Fifteen of these are needed a year, three to a jig. Each holds up the rim of a flat coil, 40 mm above a plastic base, level with a separate seat under the coil's terminals. The coil weighs about 1 kg and is slid in sideways by hand, so it must not catch or be scratched. With the test contacts pressing, the whole load is 25 N, and one support may briefly take all of it. The base has a 4.5 mm hole for each, through which an M4 screw comes up 9.7 mm. Metal close to the coil would disturb its reading.

Sliding contact and no metal point to acetal, turned from 20 mm rod. It is 40 mm tall, to match the seat.

The top edge is rounded to 7 mm radius, which leaves a flat 6 mm across. A coil that comes in a little low rides up the curve and does not hit a corner. Even with all 25 N on that flat, the pressure is 25 / 28 mm² = 0.9 MPa, so it will not dent.

The full 20 mm width at the foot keeps the pin upright on one screw. The M4 thread is 13 mm deep in a hole drilled 16 mm, more than the 9.7 mm the screw uses, so the screw tightens before it bottoms. A 0.5 mm chamfer at the foot lets it sit flat.

The model, in CadQuery:

```python
"""Rest pin."""

import cadquery as cq

PITCH = {3: 0.5, 4: 0.7, 5: 0.8, 6: 1, 8: 1.25}
LEAD_IN = 0.5
NEST_H = 40
REST_D, REST_H, REST_R = 20, NEST_H, 7
BLIND_THREAD, BLIND_DRILLED = 13, 16  # M4 holes in the plastics


def blind_hole(d=4, depth=BLIND_THREAD, drilled=BLIND_DRILLED):
    """What a drill with a 118 degree point, and then a tap of diameter d, take out below z = 0."""
    core = round(d - PITCH[d], 1)
    return (
        cq.Workplane("XZ")
        .polyline([(0, 0), (0, -drilled - 0.3 * core), (core / 2, -drilled), (core / 2, -depth), (d / 2, -depth), (d / 2, 0)])
        .close()
        .revolve(360, (0, 0), (0, 1))
    )


pin = (
    cq.Workplane("XY")
    .circle(REST_D / 2)
    .extrude(REST_H)
    .faces(">Z")
    .edges()
    .fillet(REST_R)
    .faces("<Z")
    .edges()
    .chamfer(LEAD_IN)
    .cut(blind_hole().rotate((0, 0, 0), (1, 0, 0), 180))
)

result = pin
```
